Under the ball of a greased steering joint sits a piece that presses it upward and takes half of the sideways load. Heights are from the ball's centre.

- Ball: 35.92 mm, with a flat at -16. It has 0.08 mm of clearance in the fixed seat above; this piece must allow the same total sideways movement, so that both carry.
- Housing bore: 42 mm, ground, ending at +1 against the fixed seat, with a 0.8 mm radius in the corner.
- Springs below: three discs, 40 × 20.4 × 1 mm, stacked to 4.95 mm on a cover whose inner face is at -24.24. They push with 875 N and need guiding.
- Follow the ball upward over the discs' whole stroke of 1.95 mm, which wear and tolerance share.
- Loads: 7.5 kN sideways; 5 kN downward, which must not flatten the discs.
- Grease comes up through the middle of the cover and has to reach the ball's equator all round.

We make 50,000 a year and have no powder press.

Sharing the load comes down to clearances. The outside is ground to 41.96 mm and the seat to 35.96 mm. That gives 0.04 mm in the bore plus 0.04 mm on the ball, which equals the ball's 0.08 mm above.

Without sintering, the piece is cold formed and pierced from 16MnCr5, then case hardened for wear. All its hollows open along the axis. The wall is about 3 mm near the rim and 2.2 mm behind the grooves.

The rim stops at -1, which leaves 2 mm to the fixed seat for the discs' 1.95 mm of stroke. Their push falls to nothing at the end of it, so the joint is worn out before then. A 20 mm foot guides the discs and ends 0.4 mm above the cover. Under a hard push it lands there. It is 4.55 mm long against 3 mm for the flat stack, so the discs keep their spring.

A 12 mm hole passes the grease, and four grooves 0.8 mm deep lead it up to the rim. Rounded outer edges help the cup into its bore. The upper one needs its 0.8 mm radius, to clear the bore's corner when the cup has risen.

CAD program (FreeCAD, mm):

```python
"""Ball cup."""

import math

import FreeCAD as App
import Part
from FreeCAD import Vector

INCH = 25.4
HEAD_BOTTOM = -19
LIP_H = 3.5
LIP_T = 1.5
BALL_Z = 8  # the ball's centre above the rod's axis, from which HEAD_BOTTOM, COVER_Z and STEP_Z are measured; the cup's own heights are from the ball's centre
SEAT_D, SEAT_EDGE = 36, 0.3
GALLERY_H = 2  # ring of grease round the ball's equator, between seat and cup; the cup rises into it with wear
BORE_D = 42
COVER_T = 4.76
COVER_Z = HEAD_BOTTOM - LIP_H + LIP_T
STEP_Z = COVER_Z + COVER_T
SPRING_FREE = 2.3
SPRINGS = 3
SPRING_FITTED = SPRING_FREE - 0.65  # 875 N, and 1.95 of stroke in the stack for wear and tolerance
BALL_D = SEAT_D - 0.08
CUP_D, CUP_SEAT_D = BORE_D - 0.04, BALL_D + 0.04
CUP_TOP, CUP_EDGE, CUP_ROOT = -GALLERY_H / 2, 0.8, 0.3
CUP_GROOVE = (5 / 32 * INCH, 0.8, 0)  # four grease grooves, from the hole to the gallery
CUP_FOOT_D, CUP_HOLE_D = 20, 12  # the foot guides the discs, the hole passes the grease
CUP_TRAVEL = 0.4  # until its foot stops on the cover, before the discs are flat
CUP_BOTTOM = STEP_Z + SPRINGS * SPRING_FITTED - BALL_Z
CUP_FOOT = STEP_Z + CUP_TRAVEL - BALL_Z


def groove_path_r(seat_d, d, depth):
    """Radius of a grease groove's centre line about the ball's centre."""
    return seat_d / 2 + depth - d / 2


def make_grooves(seat_d, d, depth, angle):
    """Two crossed rings, which cut four grooves into a seat."""
    # the circle starts on its side towards the ball, which keeps the ring's seam out of the grooves
    circle = Part.makeCircle(d / 2, Vector(-groove_path_r(seat_d, d, depth), 0, 0))
    ring = Part.Face(Part.Wire(circle)).revolve(Vector(0, 0, 0), Vector(0, 1, 0), 360)
    return [ring.rotated(Vector(0, 0, 0), Vector(0, 0, 1), angle + turn) for turn in (0, 90)]


def seat_point(angle):
    """Point of the seat's section, at an angle (in radians) from the ball's equator."""
    return Vector(CUP_SEAT_D / 2 * math.cos(angle), 0, CUP_SEAT_D / 2 * math.sin(angle))


def edges_of_radius(shape, radius):
    """The shape's circular edges of a radius."""
    return [e for e in shape.Edges if isinstance(e.Curve, Part.Circle) and abs(e.Curve.Radius - radius) < 1e-5]


rim_angle = math.asin(CUP_TOP / (CUP_SEAT_D / 2))
seat_top = rim_angle - SEAT_EDGE / (CUP_SEAT_D / 2)  # below the chamfer
seat_bottom = -math.acos(CUP_HOLE_D / CUP_SEAT_D)  # at the hole

outline = Part.makePolygon([
    seat_point(seat_bottom),
    Vector(CUP_HOLE_D / 2, 0, CUP_FOOT),
    Vector(CUP_FOOT_D / 2, 0, CUP_FOOT),
    Vector(CUP_FOOT_D / 2, 0, CUP_BOTTOM),
    Vector(CUP_D / 2, 0, CUP_BOTTOM),
    Vector(CUP_D / 2, 0, CUP_TOP),
    Vector(seat_point(rim_angle).x + SEAT_EDGE, 0, CUP_TOP),
    seat_point(seat_top),
])
seat = Part.Arc(seat_point(seat_top), seat_point((seat_top + seat_bottom) / 2), seat_point(seat_bottom)).toShape()
section = Part.Face(Part.Wire(outline.Edges + [seat]))

cup = section.revolve(Vector(0, 0, 0), Vector(0, 0, 1), 360)
cup = cup.makeFillet(CUP_ROOT, edges_of_radius(cup, CUP_FOOT_D / 2))  # both ends of the foot's side
cup = cup.makeFillet(CUP_EDGE, edges_of_radius(cup, CUP_D / 2))  # both ends of the cup's side
for groove in make_grooves(CUP_SEAT_D, *CUP_GROOVE):
    cup = cup.cut(groove)

result = cup
Part.show(result)
```
